This part holds a live 12 kV bar end off an earthed frame indoors, screens it on both sides and behind, and must give 200 mm of surface path; 12,000 are needed a year. Measured along its axis from the frame face, it grips four brass inserts: one 40 mm across from 6.5 to 44.5 mm, with a 30 mm neck and a 28 mm waist, then one 30 mm across from 95 to 130 mm, and two 14 mm across from 113 to 130 mm, set 30 mm either side of the axis along the bar. The conductor, an 80 mm wide bar ending 40 mm past the axis or an 85 mm round contact, lies on the 130 mm faces, stands 80 mm deep, reaches 110 °C and pushes 4 kN sideways, while a bolt pulls the first insert frameward with 32.5 kN.

The part must be thick, free of voids and closed tightly round metal, so I cast it in silica-filled epoxy, gelled under pressure in a mould that parts along the axis.

The column is 80 mm across. Five ribs lengthen the surface path to about 240 mm, counted from the web's free edge. The grooves stop at a 64 mm core: 27 mm from the frame, 4 kN on a 103 mm lever gives 19 MPa in the resin ring outside a 40 mm insert. A full radius of 3.4 mm ends each groove.

The end face stands 6.5 mm above the first insert, so resin seats on the frame over a wide ring that resists tipping. At the other end a raised seat stops 1 mm short of the insert faces, and the conductor clamps on metal.

Walls 6 mm thick at the rim reach 100 mm past the conductor's face. The side walls swell 4 mm opposite the axis to clear the round contact. The inside has 1.5 degrees of draft, so its core draws out.

The model, in CadQuery:

```python
"""Body. The column's axis is x = y = 0; the shroud's rim lies on z = 0, the frame face on top at z = 230, the open end toward -x."""

import cadquery as cq
from math import radians, sin, sqrt, tan

SHROUD_H = 113
SHROUD_W = 108
FRONT = 110  # axis to the walls' free ends
REAR = 60  # axis to the middle of the rear wall
REAR_CROWN = 3  # draft for the mould halves, whose parting line runs down the ribs on y = 0
REAR_CORNER_R = 8
BULGE = 4  # each wall swells round the axis to clear the contact and a spanner
BULGE_BLEND_R = 100
WALL = 6  # a third wall like the side walls closes the rear
OUTER_DRAFT = 1
CORE_DRAFT = 1.5
CORE_CORNER_R = 7
WEB = 8
WEB_DRAFT = 0.5  # its top falls away to both sides of the parting line
WEB_FRONT = 92  # axis to the web's free edge
WEB_ROOT_R = 3
WALL_CORNER_R = 5
OUTER_EDGE_R = 4
INNER_EDGE_R = 1.5
EDGE_R = 1
COLUMN_D = 80
COLUMN_H = 117
ROOT_CHAMFER = 5
RIBS = 5
RIB_PITCH = 11
FIRST_RIB = 32.5  # below the frame face
RIB_FLANK = 6
RIB_TIP_R = 1.75
RIB_ROOT_D = 64  # each groove ends in one full radius, where the bending stress peaks
RECESS_D = 32
RECESS_DEPTH = 6.5
PLUG_DRAFT = 3
POST_H = 130  # frame face to the faces of the three live inserts
STAND_OFF = 1  # these stand proud of the resin, so that the conductor is clamped on metal alone
SEAT_D = 82
SEAT_DRAFT = 15
LOCATING_PITCH = 60  # the maker's own: DIN 6796 conical washers M16 and M8, 39 and 18 across, lie 1.5 apart
TOP = SHROUD_H + COLUMN_H
LIVE_Z = TOP - POST_H
SEAT_Z = LIVE_Z + STAND_OFF
FRAME = dict(d=40, length=38, dome_r=12, thread=20, pitch=2.5, thread_depth=27, drill_d=17.5, drill_depth=31,
             torque=130, grooves=((-3, 7, 30), (13, 21, 28)))
LIVE = dict(d=30, length=35, dome_r=8, thread=16, pitch=2, thread_depth=26, drill_d=14, drill_depth=29.5,
            torque=60, grooves=((8, 14, 26), (18, 24, 26)))
LOCATING = dict(d=14, length=17, dome_r=4, thread=8, pitch=1.25, thread_depth=12, drill_d=6.8, drill_depth=14,
                torque=10, grooves=((3, 8, 12),))  # short, to keep 4.5 of resin over it
GROOVE_R = 2
LIP_R = 1
FRAME_PLACE = cq.Location((0, 0, TOP - RECESS_DEPTH), (180, 0, 0))
LIVE_PLACE = cq.Location((0, 0, LIVE_Z))
LOCATING_PLACES = [cq.Location((side * LOCATING_PITCH / 2, 0, LIVE_Z)) for side in (-1, 1)]


def insert_section(size):
    """Half section of an insert's outside; its face lies on z = 0 and its buried end toward +z."""
    r, length = size["d"] / 2, size["length"]
    section = cq.Sketch().push([(r / 2, length / 2)]).rect(r, length).reset()
    for start, end, root_d in size["grooves"]:
        groove = cq.Sketch().rect(r, end - start).vertices().fillet(GROOVE_R).reset()
        section = section.push([((root_d + r) / 2, (start + end) / 2)]).face(groove, mode="s").reset()
    lips = cq.selectors.BoxSelector((r - LIP_R / 2, LIP_R, -1), (r + LIP_R, length - LIP_R, 1))
    return (
        section
        .vertices(lips).fillet(LIP_R).reset()
        .vertices(">X and >Y").fillet(size["dome_r"]).reset()
    )


def insert_blank(size):
    return cq.Workplane("XZ").placeSketch(insert_section(size)).revolve(360, (0, 0, 0), (0, 1, 0))


def shroud_plan(inset, corner_r):
    """The rim's outline, inset from the outside of the walls and running on past their free ends."""
    half, front, rear = SHROUD_W / 2 - inset, FRONT + 2 * WALL, REAR - inset
    # Bulge and the blends on both sides of it
    bulge_r, blend_r = half + BULGE, BULGE_BLEND_R + inset
    blend_x = sqrt((bulge_r + blend_r) ** 2 - (half + blend_r) ** 2)
    share = bulge_r / (bulge_r + blend_r)
    bulge_x, bulge_y = blend_x * share, (half + blend_r) * share
    # Crowned rear and its rounded corners
    crown_r = (half**2 + REAR_CROWN**2) / (2 * REAR_CROWN)
    reach = sqrt((crown_r - corner_r) ** 2 - (half - corner_r) ** 2)
    corner_x = rear - crown_r + reach
    share = crown_r / (crown_r - corner_r)
    crown_x, crown_y = rear - crown_r + reach * share, (half - corner_r) * share
    return (
        cq.Workplane("XY")
        .moveTo(-front, -half)
        .lineTo(-blend_x, -half)
        .tangentArcPoint((-bulge_x, -bulge_y), relative=False)
        .threePointArc((0, -bulge_r), (bulge_x, -bulge_y))
        .tangentArcPoint((blend_x, -half), relative=False)
        .lineTo(corner_x, -half)
        .tangentArcPoint((crown_x, -crown_y), relative=False)
        .threePointArc((rear, 0), (crown_x, crown_y))
        .tangentArcPoint((corner_x, half), relative=False)
        .lineTo(blend_x, half)
        .tangentArcPoint((bulge_x, bulge_y), relative=False)
        .threePointArc((0, bulge_r), (-bulge_x, bulge_y))
        .tangentArcPoint((-blend_x, half), relative=False)
        .lineTo(-front, half)
        .close()
    )


def shroud_core():
    """The room between the walls, which rises through the top in front of the web."""
    web = (
        cq.Workplane("XY")
        .box(WEB_FRONT + REAR, 2 * SHROUD_W, 3 * WEB, centered=(False, True, False))
        .translate((-WEB_FRONT, 0, SHROUD_H - WEB))
        .edges("|Y and <X").fillet(INNER_EDGE_R)
    )
    core = shroud_plan(WALL, CORE_CORNER_R).extrude(SHROUD_H + WEB, taper=CORE_DRAFT).cut(web)
    ceiling = core.faces("|Z").faces(">Z[1]")
    return ceiling.edges("not <X").fillet(WEB_ROOT_R)


def column_section():
    """Half section of the column. The ribs' flanks run to sharp points, which are then rounded."""
    r, slope = COLUMN_D / 2, tan(radians(RIB_FLANK))
    reach = 1 / sin(radians(RIB_FLANK)) - 1  # from a rounding to its sharp point, in radii
    over = RIB_TIP_R * reach
    tip, root = r + over, r + over - RIB_PITCH / 2 / slope
    upper = TOP - FIRST_RIB + RIB_PITCH
    lower = upper - (RIBS + 1) * RIB_PITCH
    ribs = [(root if k % 2 else tip, upper - k * RIB_PITCH / 2) for k in range(1, 2 * RIBS + 2)]
    foot = (r + ROOT_CHAMFER + EDGE_R, SHROUD_H - EDGE_R)  # the chamfer runs on into the web
    floor = (RECESS_D / 2 - RECESS_DEPTH * tan(radians(PLUG_DRAFT)), TOP - RECESS_DEPTH)
    points = [(0, foot[1]), foot, (r, SHROUD_H + ROOT_CHAMFER), (r, lower + over * slope),
              *ribs[::-1], (r, upper - over * slope), (r, TOP), (RECESS_D / 2, TOP), floor, (0, floor[1])]
    roots = cq.selectors.BoxSelector((0, lower, -1), (r - RIB_TIP_R, upper, 1))
    tips = cq.selectors.BoxSelector((r - RIB_TIP_R, lower, -1), (tip + 1, upper, 1))
    return (
        cq.Sketch()
        .polygon(points + points[:1])
        .vertices(roots).fillet((RIB_ROOT_D / 2 - root) / reach).reset()
        .vertices(tips).fillet(RIB_TIP_R).reset()
        .vertices(">Y").fillet(EDGE_R).reset()
    )


def web_edges(body):
    """The edges of the two slopes of the web's top."""
    return body.faces("%PLANE").sort(lambda f: f.Center().z)[-2:].edges()


# Shroud: a drafted block, rounded all along its outer edges, then hollowed and rounded along its inner ones
eaves_z = SHROUD_H - SHROUD_W * tan(radians(WEB_DRAFT))
envelope = (
    cq.Workplane("YZ", origin=(-FRONT, 0, 0))
    .polyline([(-SHROUD_W, -WEB), (SHROUD_W, -WEB), (SHROUD_W, eaves_z), (0, SHROUD_H), (-SHROUD_W, eaves_z)])
    .close()
    .extrude(FRONT + 2 * REAR)
)
body = shroud_plan(0, REAR_CORNER_R).extrude(SHROUD_H + WEB, taper=OUTER_DRAFT).intersect(envelope)
body = body.faces("<X").edges().sort(lambda e: e.Length())[:3].fillet(WALL_CORNER_R)
body = web_edges(body).filter(lambda e: abs(e.Center().y) > SHROUD_W / 3).fillet(OUTER_EDGE_R)
body = body.cut(shroud_core())
body = web_edges(body).filter(lambda e: abs(e.Center().x + WEB_FRONT) < EDGE_R / 10).fillet(INNER_EDGE_R)

# Raised seat for the conductor
seat = (
    cq.Workplane("XY", origin=(0, 0, SEAT_Z))
    .circle(SEAT_D / 2)
    .extrude(SHROUD_H - WEB - SEAT_Z, taper=-SEAT_DRAFT)
)
body = (
    body.union(seat)
    .edges(cq.selectors.BoxSelector((-1, -1, SEAT_Z - 1), (1, 1, SHROUD_H - WEB + 1)))
    .fillet(INNER_EDGE_R)
)

# Column
body = body.union(cq.Workplane("XZ").placeSketch(column_section()).revolve(360, (0, 0, 0), (0, 1, 0)))

# The resin closes round the inserts
for size, places in ((FRAME, [FRAME_PLACE]), (LIVE, [LIVE_PLACE]), (LOCATING, LOCATING_PLACES)):
    blank = insert_blank(size).val()
    for place in places:
        body = body.cut(cq.Workplane(obj=blank.moved(place)))

result = body
```
